A servo moves each tail control surface of our drone by a pushrod under the panel. Design the lever on the control surface: 200 a year.

Datum: the hinge axis, which lies on the upper skin's outer face; aft and down are positive. The pushrod's ball link has an M2 screw and must sit 22 mm straight below the axis, with the ball beside the lever. The rod comes from ahead and pushes or pulls with up to 55 N; the surface swings ±25°.

The control surface is a hollow wedge. Its spar's rear face is 6.75 mm aft. There the inner faces of the skins are 1.4 and 9.4 mm down, and they close at 5° each toward the trailing edge, 55.75 mm aft. The lower skin is slit from its front edge to 23.7 mm aft, 3.2 mm wide. The lever goes in before the lower skin is bonded on. It works outdoors.

Bonding a bracket onto a 0.8 mm skin would peel it, so I let the lever be a rib as well. A wedge-shaped root, 29 mm long, fills the space behind the spar and is glued to both skins. The lug leaves through the slit and runs forward and down to the ball link.

It is cut by laser from 3 mm aluminium, which fits the 3.2 mm slit with glue and gives the M2 thread 3 mm of metal. Plywood would not hold that thread. The hole is drilled and tapped after cutting, in the middle of a rounded end of 4 mm radius, exactly 22 mm under the hinge.

Where the lug leaves the skin it is about 13 mm deep. The rod's 55 N acts 11 mm below, so the bending stress is 55 × 11 / 86 = 7 MPa. Stiffness and the thread decide the thickness, not strength. The part is flat and symmetrical through its thickness, so one piece serves both sides.

The part in build123d (millimetres):

```python
"""Ruddervator horn, the lever on the tail's control surface.
The origin is the middle of the M2 hole, 22 mm below the hinge axis; x runs aft, y up, and z along the hinge."""

from math import cos, radians, tan
from build123d import *

BOND = 0.1  # glue line
DRAFT = 3  # at the parting of every formed shell
CUT = Mode.SUBTRACT
HALF_SPAN = 1600
ROOT_X = 130
WING_TE = 166
ROOT_CHORD, TAPER = 345, 0.092
SKIN, LAND = 0.8, 3  # wing and tail skins, bonded on a flat land along the trailing edge
WING_SLOPES = {1: 10, -1: 4}  # the flat rear of the upper and the lower surface against the chord
AILERON_HORN_X = 1000
FLAP_CHORD = 55
HINGE_GAP = 1.5
STRIP = 6
ARM_LENGTH = 22
ARM_THICK = 3
BOOM_X = 535
TAIL_SLOPE, TAIL_FLAT, TAIL_TE = 43, 128, 1088
TAIL_ROOT_CHORD, TAIL_TOP_CHORD, TAIL_WEDGE = 188, 164, 5
TAIL_RUN = (BOOM_X - TAIL_FLAT) / cos(radians(TAIL_SLOPE))
RUDDER_HORN_X = 170


def holes(d, at=((0, 0),)):
    with Locations(*at):
        Circle(d / 2, mode=CUT)


def foil(nose, tail, slope, side, out=0.0):
    """One surface of an aerofoil, as a nose curve, a crest curve and a flat rear; out lays a skin on it."""
    c, s = tail - nose, tan(radians(slope))
    crest, rear = 0.54 * s * c + out, out / cos(radians(slope))
    curves = [[(nose - out, 0), (nose - out + 0.6 * crest * tan(radians(DRAFT)), 0.6 * crest + 0.4 * out), (nose + 0.14 * c, crest), (nose + 0.32 * c, crest)],
              [(nose + 0.32 * c, crest), (nose + 0.46 * c, crest), (nose + 0.6 * c, 0.4 * s * c + rear)],
              [(nose + 0.6 * c, 0.4 * s * c + rear), (tail, rear) if out >= 0 else (tail + rear / s, 0)]]
    return [[(y, side * z) for y, z in curve] for curve in curves]


def wing_foil(x, side, out=0.0):
    """A straight taper that rounds off into the raked tip."""
    chord = (ROOT_CHORD - TAPER * (x - ROOT_X)) * (1 - (x / (HALF_SPAN + 2)) ** 6) ** 0.44
    return foil(WING_TE - chord, WING_TE - LAND, WING_SLOPES[side], side, out)


def tail_foil(x, side, out=0.0):
    chord = TAIL_ROOT_CHORD + (TAIL_TOP_CHORD - TAIL_ROOT_CHORD) * x / TAIL_RUN
    return foil(TAIL_TE - chord, TAIL_TE - LAND, TAIL_WEDGE, side, out)


EDGE = {wing_foil: WING_TE, tail_foil: TAIL_TE}
HORN_X = {wing_foil: AILERON_HORN_X, tail_foil: RUDDER_HORN_X}


def rear_slope(surface, side):
    return WING_SLOPES[side] if surface is wing_foil else TAIL_WEDGE


def rear_z(surface, y, side, out=0.0):
    """The height of the flat rear of a surface, which is the same all along the span."""
    slope = radians(rear_slope(surface, side))
    return side * ((EDGE[surface] - LAND - y) * tan(slope) + out / cos(slope))


def wedge(surface, y0, y1, out=0.0):
    return [(y0, rear_z(surface, y0, -1, out)), (y1, rear_z(surface, y1, -1, out)), (y1, rear_z(surface, y1, 1, out)), (y0, rear_z(surface, y0, 1, out))]


def hinge_point(surface):
    y = EDGE[surface] - FLAP_CHORD - HINGE_GAP / 2
    return Vector(HORN_X[surface], y, rear_z(surface, y, 1, SKIN))


surface = tail_foil

y, pivot = EDGE[surface] - FLAP_CHORD, hinge_point(surface) - Vector(0, 0, ARM_LENGTH)
a, b, c, d = wedge(surface, y + STRIP, EDGE[surface] - 20, -BOND / 2)
corners = [a, (y + STRIP, a[1] - 1.5), (pivot.Y, pivot.Z + 4), (pivot.Y, pivot.Z - 4), (y + 4, pivot.Z - 4), (y + STRIP + 16, rear_z(surface, y + STRIP + 16, -1, -BOND / 2)), b, c, d]
with BuildPart() as part:
    with BuildSketch():
        Polygon(*[(u - pivot.Y, z - pivot.Z) for u, z in corners], align=None)
        Circle(4)
        holes(2)
    extrude(amount=ARM_THICK / 2, both=True)

result = part.part
```
